The left half, seen from the hand lever, of a pair that carries a toggle clamp's moving parts between them. 6,000 a year. Datum: on the seat, in the clamp's middle plane, midway between its screws; x towards the hand lever.

- Two M5 screws at x = ±12, 12 mm to the left. The seat runs from x = -18 to 20 and 18 mm to the side.
- Pivot pins, 6.25 mm thick on this side, at x = -15, height 24.5, and x = 17.5, height 21.
- The arm on the front pin is 5.1 mm thick and shares its space with a wave washer that needs 0.5 to 1.0 mm. The links on the rear pin are also 5.1 mm thick.
- This half bears 1.7 kN at the front pin and 1.5 kN at the rear.
- The lever's cheeks move in the plane of this half. Shut, they rest on a round of 6 mm radius about the rear pin. Open, the lever's nose, also 6 mm in radius, must come to rest at x = 0, height 25.

One strip of 2.5 mm steel can be foot, web and ears, so the part comes from a progressive die. S355 in its cold-forming grade takes the 3 mm bends and needs no hardening: the front pin presses on its hole with 1,700 / (6.25 x 2.5) = 109 MPa. Zinc plating keeps rust off.

Low down, the two halves stand almost back to back and steady each other. Above that the sheet steps outwards at 30 degrees, which leaves 5.8 mm between the ears: the arm plus 0.7 mm for the wave washer.

Both ears are rounds of 6 mm radius about 6.4 mm holes, and the rear one is the lever's shut stop. Between them a hollow of 8 mm radius lets the lever's nose sink in and catches it when open.

The rear hole's edge lies only one sheet thickness above the step's bend, so it may be drawn oval. I would gauge it on the first parts.

CAD program (FreeCAD, mm):

```python
"""Left bracket."""

from math import asin, atan2, cos, hypot, radians, sin, tan

import FreeCAD as App
import Part
from FreeCAD import Vector

M5 = 5
CLEAR = {M5: 5.5}  # ISO 273 clearance holes
SHEET, SEAM, BEND_R = 2.5, 0.1, 3
GAP = 5.8  # between the ears, and between the lever's cheeks
ARM_PIN = (-15, 24.5)
LINK_PIN = (17.5, 21)
EYE_R = 6
PIN_HOLE = 6.4
SCREW_PITCH, FOOT_FRONT, FOOT_BACK, FOOT_W, FOOT_R = 24, 17.5, 20, 17.5, 2.5
JOGGLE_Z, EAR_SLANT, EAR_ROOT_Z, EAR_ROOT_R, VALLEY, VALLEY_R = 9.2, 30, 10, 10, (2.1, 25.5), 8
CLAMP_HOLES = [(i * SCREW_PITCH / 2, j * SCREW_PITCH / 2) for i, j in ((-1, -1), (1, -1), (1, 1), (-1, 1))]


def belt(*wheels):
    """The outline (x, z) of a belt that runs anticlockwise round circles (x, z, r); r < 0 is a hollow."""
    runs = []
    for (x0, z0, r0), (x1, z1, r1) in zip(wheels, wheels[1:] + wheels[:1]):
        way = atan2(z1 - z0, x1 - x0) - asin((r1 - r0) / hypot(x1 - x0, z1 - z0))
        out = Vector(sin(way), 0, -cos(way))
        runs.append((Vector(x0, 0, z0) + out * r0, Vector(x1, 0, z1) + out * r1, out))
    edges = []
    for (x, z, r), (start, end, out), (after, _, out_after) in zip(
        wheels[1:] + wheels[:1], runs, runs[1:] + runs[:1]
    ):
        middle = Vector(x, 0, z) + (out + out_after).normalize() * r
        edges.append(Part.LineSegment(start, end).toShape())
        edges.append(Part.Arc(end, middle, after).toShape())
    return Part.Wire(edges)


def bent_sheet():
    """The bracket's sheet, from the edge of its foot to above the top of its ear."""
    ear_z = JOGGLE_Z + (GAP - SEAM) / 2 / tan(radians(EAR_SLANT))
    miter = SHEET / 2 * tan(radians(EAR_SLANT / 2))
    top = ARM_PIN[1] + EYE_R + SHEET
    # bends as (y, z, radius), up the seam side and down the outside
    inner = [
        (-SEAM / 2, 0, BEND_R + SHEET),
        (-SEAM / 2, JOGGLE_Z + miter, BEND_R + SHEET),
        (-GAP / 2, ear_z + miter, BEND_R),
    ]
    outer = [
        (-GAP / 2 - SHEET, ear_z - miter, BEND_R + SHEET),
        (-SEAM / 2 - SHEET, JOGGLE_Z - miter, BEND_R),
        (-SEAM / 2 - SHEET, SHEET, BEND_R),
    ]
    points = (
        [(-FOOT_W, 0)]
        + [(y, z) for y, z, _ in inner]
        + [(-GAP / 2, top), (-GAP / 2 - SHEET, top)]
        + [(y, z) for y, z, _ in outer]
        + [(-FOOT_W, SHEET)]
    )
    profile = Part.makePolygon([Vector(-2 * FOOT_BACK, y, z) for y, z in points + points[:1]])
    sheet = Part.Face(profile).extrude(Vector(4 * FOOT_BACK, 0, 0))
    for y, z, radius in inner + outer:
        corner = Vector(0, y, z)
        edge = min(sheet.Edges, key=lambda e: e.CenterOfMass.distanceToPoint(corner))
        sheet = sheet.makeFillet(radius, [edge])
    return sheet


def bracket_side(hole, bottom):
    """The bracket's ear (x, z), carried down to a rounded lower edge."""
    outline = belt(
        (FOOT_R - FOOT_FRONT, bottom + FOOT_R, FOOT_R),
        (FOOT_BACK - FOOT_R, bottom + FOOT_R, FOOT_R),
        (FOOT_BACK + EAR_ROOT_R, EAR_ROOT_Z, -EAR_ROOT_R),
        (*LINK_PIN, EYE_R),
        (*VALLEY, -VALLEY_R),
        (*ARM_PIN, EYE_R),
        (-FOOT_FRONT - EAR_ROOT_R, EAR_ROOT_Z, -EAR_ROOT_R),
    )
    depth = FOOT_W + SHEET
    side = Part.Face(outline).extrude(Vector(0, -depth, 0))
    pins = [
        Part.makeCylinder(hole / 2, depth, Vector(x, 0, z), Vector(0, -1, 0))
        for x, z in (ARM_PIN, LINK_PIN)
    ]
    return side.cut(pins)


def bracket(hole):
    body = bent_sheet().common(bracket_side(hole, -FOOT_W))
    corners = [
        e for e in body.Edges
        if e.BoundBox.YMax < -FOOT_W + 0.01 and e.BoundBox.ZLength > SHEET / 2
    ]
    body = body.makeFillet(FOOT_R, corners)
    screws = [Part.makeCylinder(CLEAR[M5] / 2, SHEET, Vector(x, y, 0)) for x, y in CLAMP_HOLES[:2]]
    return body.cut(screws)


result = bracket(PIN_HOLE)
Part.show(result)
```
